The speed switch of a 220 V fan sits in a chamber at the top of the rear housing, open towards the blades. Design the piece that closes it. Measure y up from the fan axis and z forward from the head's tilt axis, in mm.

- Opening: from y = 184.9 out to a round wall of 247.5 radius. Its sides run 1.8 inside the radii at 20° either side of vertical. The lower wall is 2 thick, its top at z = −32.
- Leads enter through a 7 wide notch in the middle of the lower wall. They pass below z = −70, under a wiring cover that closes the outer side of the notch up to z = −56; the notch above that must be shut.
- Two bosses at y = 203, 45 either side of the middle, tops at z = −68, for 3.5 × 13 screws.
- The switch reaches forward to z = −39.
- Blades sweep at z = −11; stay 10 clear.
- Live terminals inside: the piece must resist flame and come off only with a tool.
- 100,000 a year.

The cover is a shallow lid that drops into the opening with about 0.3 mm of play at the lower wall and sides. Its top lies at z = −30, 19 mm behind the blades. A skirt reaches 8 mm down from there and centres the lid in the opening.

The bosses are 38 mm below the lid's top. Long screws would be one answer; hollow wells that reach down to the bosses let the same short 3.5 × 13 mm screws serve, and they prop the lid.

In the middle a tab, 14 mm wide, hangs down behind the notch to z = −64, 8 mm past the top of the wiring cover. It shuts the upper part of the notch and leaves the way below free for the leads.

The material is flame-retardant polypropylene, as live terminals lie just beneath. It is injection moulded with 2 mm walls, parted at the skirt's edge. The skirt's straight sides and the wells have one degree of draft, its round side and the tab 0.6, so it needs no slides.

CAD program (CadQuery, mm):

```python
"""Switch cover. Closes the pod from inside; a tab shuts the notch above the leads"""

from math import cos, radians, tan
import cadquery as cq

DRAFT = 0.6
BAND_R = 260
BACK = -82
SPOKE_DEPTH = 18
LEAD_NOTCH = 7
SPOKE_TOP = BACK + SPOKE_DEPTH
POD_ANGLE = 20
FENCE_Y, FENCE_TOP, COVER_R, COVER_SKIRT, COVER_SCREWS = 183, -32, 247, 6, [(-45, 203), (45, 203)]
BOSS_TOP = -68


def slope(height, angle=DRAFT):
    return height * tan(radians(angle))


def post(r, z0, z1, draft=DRAFT, places=((0, 0),)):
    """Round posts of radius r at their tip z1, thicker toward their root z0."""
    root = cq.Workplane("XY").pushPoints(places).circle(r + slope(abs(z1 - z0), draft))
    return drafted(root, z0, z1, draft)


def drafted(outline, z0, z1, draft=DRAFT):
    """An outline at the root z0, drawn to the tip z1 with draft."""
    body = outline.extrude(abs(z1 - z0), taper=draft)
    if z1 < z0:
        body = body.mirror("XY")
    return body.translate((0, 0, z0))


def rib(length, width, z0, z1):
    """A straight rib along X, of that size at its tip z1, thicker toward its root z0."""
    grow = 2 * slope(abs(z1 - z0))
    return drafted(cq.Workplane("XY").rect(length + grow, width + grow), z0, z1)


def sector(angle, side, inner, z0, z1, draft=DRAFT):
    """A slice about +Y from y = inner outward, whose flanks stand side off the radii at +-angle at its root z0."""
    flank = [(slope(y, angle) + side / cos(radians(angle)), y) for y in (inner, BAND_R + 10)]
    root = cq.Workplane("XY").polyline(flank + [(-x, y) for x, y in reversed(flank)]).close()
    return drafted(root, z0, z1, draft)


def screw_wells(cover, top, places):
    """A cover with wells that reach down to its screw bosses."""
    return (
        cover
        .union(post(6, top - 1, BOSS_TOP, 1, places))
        .cut(post(4, top + 1, BOSS_TOP + 2, 1, places))
        .cut(post(2, top, BOSS_TOP - 1, 0, places))
    )


top, edge = FENCE_TOP + 2, FENCE_TOP - COVER_SKIRT
outside = sector(POD_ANGLE, -2.1, FENCE_Y + 2.2, edge, top, 1).intersect(post(COVER_R, edge, top))
inside = sector(POD_ANGLE, -4.1, FENCE_Y + 4.2, edge - 1, FENCE_TOP, 1).intersect(
    post(COVER_R - 2, edge - 1, FENCE_TOP)
)
tab = rib(2 * LEAD_NOTCH, 1.3, edge, SPOKE_TOP).translate((0, FENCE_Y + 3.2, 0))
cover = outside.cut(inside).union(tab)

result = screw_wells(cover, top, COVER_SCREWS)
```
